- Stands still on a drone's shell and holds the outer bearing of a drive shaft that turns inside it at up to 41,000 rpm.
- Datum: outer face of the shell's pad, z = 0. The nylon pad is 2 mm thick with an 8.2 mm hole. The tube is fitted from inside.
- Ball bearing 2 x 5 x 2.5 mm, lower face at z = 18.8 mm.
- Above it, a fork on the shaft has a 4 mm boss down to z = 22.1 mm and a 7 mm shoulder at z = 25.3 mm. It moves inward by 0.46 mm, plus 0.3 mm of scatter.
- Below, a 7 mm hub plate has its top at z = −3.3 mm, with its edge chamfered 0.4 mm. It can move outward by 0.9 mm. Its 4 mm boss reaches z = 2.1 mm.
- Bracket walls stand 9.3 mm from the axis, inside the shell. Four ribs that stiffen the pad from inside come nearer: their corners are 8.96 mm from the axis.
- Up to 8 N sideways at the bearing; stiffness matters most.
- 400 a year.

The tube must hold a fast shaft in line from a thin nylon pad, so its foot matters as much as its wall. An 8 mm spigot fills the pad's hole, and a 17 mm flange, 0.8 mm thick, bears on the inside. Both are bonded.

The body is 7 mm outside and 5.4 mm inside. With 8 N at the middle of the bearing, 20 mm up, the bending stress is 160 N mm / 21.8 mm³ = 7 MPa. Aluminium 7075 is stiff, light and turns cleanly.

A 4.3 mm neck stops the bearing, which is bonded in a 5.02 mm seat. The tube ends at z = 24.5 mm, 0.8 mm short of the fork's shoulder. At the foot a 7.3 mm countersink lets the hub's chamfered plate enter, which raises the room from 0.5 to 1.05 mm. Outside, flange and bearing seat are turned in one chucking, so they run true to each other.

The part in CadQuery (millimetres):

```python
"""Shaft tube."""

import cadquery as cq

PAD_T = 2
PIVOT_Z = 32
SHAFT_D, SHAFT_CHAMFER = 7, 0.3
CORE_SEAT = 4
SHAFT_FLOAT = 0.8  # the drive shaft hangs on the cardan, which pushes it inward as the head tilts: it has this much room
TUBE_BORE, TUBE_NECK, NECK_L = 5.4, 4.3, 0.8  # the tube stands still, and carries the shaft's bearing on this neck
TUBE_SPIGOT, TUBE_FLANGE_D, TUBE_FLANGE_T = 8, 17, 0.8  # it is bonded in the pad's hole and under the pad
TUBE_MOUTH = 7.3
TUBE_BEARING_D, TUBE_BEARING_W, TUBE_BOND = 5, 2.5, 0.02  # ball bearing MR52
DRILL_POINT = 0.3  # of a twist drill, in diameters
CROSS_Z = 2.8
FORK_DEPTH = 3.1
FORK_BASE = 0.8
FORK_FLOOR = CROSS_Z + FORK_DEPTH
FORK_TOP = FORK_FLOOR + FORK_BASE
TUBE_TOP, TUBE_FOOT = PIVOT_Z - FORK_TOP - SHAFT_FLOAT, -PAD_T - TUBE_FLANGE_T
TUBE_SEAT_Z = PIVOT_Z - FORK_FLOOR - CORE_SEAT - SHAFT_FLOAT - TUBE_BEARING_W
BOSS_CHAMFER = 0.2
TUBE_PROFILE = [(SHAFT_D / 2, TUBE_TOP), (SHAFT_D / 2, 0), (TUBE_SPIGOT / 2 - SHAFT_CHAMFER, 0), (TUBE_SPIGOT / 2, -SHAFT_CHAMFER), (TUBE_SPIGOT / 2, -PAD_T),
                (TUBE_FLANGE_D / 2, -PAD_T), (TUBE_FLANGE_D / 2, TUBE_FOOT)]
TUBE_SEAT_R = (TUBE_BEARING_D + TUBE_BOND) / 2
TUBE_SEAT_PROFILE = [(TUBE_SEAT_R + BOSS_CHAMFER, TUBE_TOP), (TUBE_SEAT_R, TUBE_TOP - BOSS_CHAMFER), (TUBE_SEAT_R, TUBE_SEAT_Z), (TUBE_NECK / 2, TUBE_SEAT_Z)]
TUBE_BORE_PROFILE = [(TUBE_MOUTH / 2, TUBE_FOOT), (TUBE_BORE / 2, TUBE_FOOT + (TUBE_MOUTH - TUBE_BORE) / 2),
                     (TUBE_BORE / 2, TUBE_SEAT_Z - NECK_L - DRILL_POINT * (TUBE_BORE - TUBE_NECK)),
                     (TUBE_NECK / 2, TUBE_SEAT_Z - NECK_L)]  # drilled out under the neck

tube = (
    cq.Workplane("XZ")
    .polyline([*TUBE_SEAT_PROFILE[::-1], *TUBE_PROFILE, *TUBE_BORE_PROFILE])
    .close()
    .revolve(360, (0, 0, 0), (0, 1, 0))
)

result = tube
```
